Three of these gears share the output load of a mower's wheel gearbox, so we need 90,000 a year.

Each turns on a hardened, ground pin of 4 mm, on a radius of 9.075 mm about the gearbox's axis. It meshes with a fixed steel ring of 51 teeth outside and a hardened steel sun of 15 teeth inside, both of module 0.55 and 20 degrees. With the carrier's plate as datum, the pin ends at 9.8 mm, with a chamfer of 0.4 mm, and a loose steel disc closes the space at 10.2 mm. Ring and sun teeth both start 0.4 mm from the plate.

At peak the pin takes 165 N, half from each mesh, and the load reverses whenever the mower backs up. The gear turns at about 100 rpm on its pin, greased for life, from -15 to 80 °C. Assembly is by hand, from one end, with little to see.

The ring and the pin's radius fix the teeth: 51 - 2 x 9.075 / 0.55 = 18. The width, 10 mm, fills the space but for 0.2 mm of end play.

Each mesh carries 83 N. On 9.7 mm of shared face, with a form factor of 0.31, the root sees 83 / (9.7 x 0.55 x 0.31) = 50 MPa. Plastic would have little left for heat and fatigue. Sintered steel takes it, and pressing forms all the teeth at once, which suits 90,000 a year. The gear is hardened for wear, then its bore is ground to 4.05 mm, a running fit with room for grease. Between the bore's chamfer and the pin's, 9 mm bear, so the pin's pressure is only 165 / (4 x 9) = 4.6 MPa.

Root fillets of 0.165 mm ease the stress, and each tooth is thinned by 0.03 mm for backlash. Both ends have the same chamfered teeth and bore, so the gear slips into mesh and can't be fitted the wrong way up.

CAD program (CadQuery, mm):

```python
"""Planet gear of the gearbox's third and last stage."""

import math
import cadquery as cq

BORE_CHAMFER = 0.3
MODULE, PRESSURE_ANGLE = 0.55, 20
PLANET_TEETH = 18
THIRD_FACE = 10
STEEL_BACKLASH = 0.03
ROOT_FILLET = 0.3 * MODULE
TOOTH_LEAD_W, TOOTH_LEAD_H, TOOTH_LAND = 0.6, 0.35, 0.15  # the chamfer on the teeth's ends, and the flat in which it ends
STEEL_PLANET_BORE = 4.05


def polar(radius, angle):
    return radius * math.cos(math.radians(angle)), radius * math.sin(math.radians(angle))


def tooth_points(teeth, tip_r, root_r, thinning):
    """One flank from root to tip as (radius, half angle): the root, then start, middle and end of the involute."""
    pitch_r = MODULE * teeth / 2
    base_r = pitch_r * math.cos(math.radians(PRESSURE_ANGLE))
    involute = lambda r: math.tan(roll := math.acos(min(base_r / r, 1))) - roll
    thickness = MODULE * math.pi / 2 - thinning
    start = max(base_r, root_r)
    return [(r, math.degrees(thickness / 2 / pitch_r + involute(pitch_r) - involute(r))) for r in (root_r, start, (start + tip_r) / 2, tip_r)]


def gear(teeth, thinning, face):
    """A spur gear with filleted roots, with a tooth on the X axis."""
    tip_r, root_r = tip_radius(teeth), MODULE * (teeth / 2 - 1.25)
    root, start, mid, tip = tooth_points(teeth, tip_r, root_r, thinning)
    pitch = 360 / teeth
    outline = cq.Workplane("XY").moveTo(*polar(root_r, -root[1]))
    for middle in (k * pitch for k in range(teeth)):
        low = [polar(r, middle - a) for r, a in (start, mid, tip)]
        high = [polar(r, middle + a) for r, a in (root, start, mid, tip)]
        outline = (
            outline.lineTo(*low[0])
            .threePointArc(low[1], low[2])
            .threePointArc(polar(tip_r, middle), high[3])
            .threePointArc(high[2], high[1])
            .lineTo(*high[0])
            .threePointArc(polar(root_r, middle + pitch / 2), polar(root_r, middle + pitch - root[1]))
        )
    return (
        outline.close()
        .extrude(face)
        .edges("|Z")
        .filter(lambda e: math.isclose(math.hypot(e.Center().x, e.Center().y), root_r, abs_tol=1e-5))
        .fillet(ROOT_FILLET)
    )


def tooth_lead(tip_r, z, inward):
    """The ring that chamfers the teeth at the end face z; inward is +1 if the gear lies above that face."""
    land, depth = tip_r - TOOTH_LAND, z + inward * TOOTH_LEAD_H
    return (
        cq.Workplane("XZ")
        .polyline([(land - TOOTH_LEAD_W, z), (land, depth), (tip_r + 1, depth), (tip_r + 1, z)])
        .close()
        .revolve(360, (0, 0, 0), (0, 1, 0))
    )


def tip_radius(teeth):
    return MODULE * (teeth / 2 + 1)


tip_r = tip_radius(PLANET_TEETH)
face = THIRD_FACE
bore = STEEL_PLANET_BORE

wheel = (
    gear(PLANET_TEETH, STEEL_BACKLASH, face)
    .faces(">Z")
    .workplane(origin=(0, 0, face))
    .hole(bore)
    .edges("%CIRCLE")
    .filter(lambda e: math.isclose(e.radius(), bore / 2, abs_tol=1e-6))
    .chamfer(BORE_CHAMFER)
)
for end, inward in ((0, 1), (face, -1)):
    wheel = wheel.cut(tooth_lead(tip_r, end, inward))

result = wheel
```
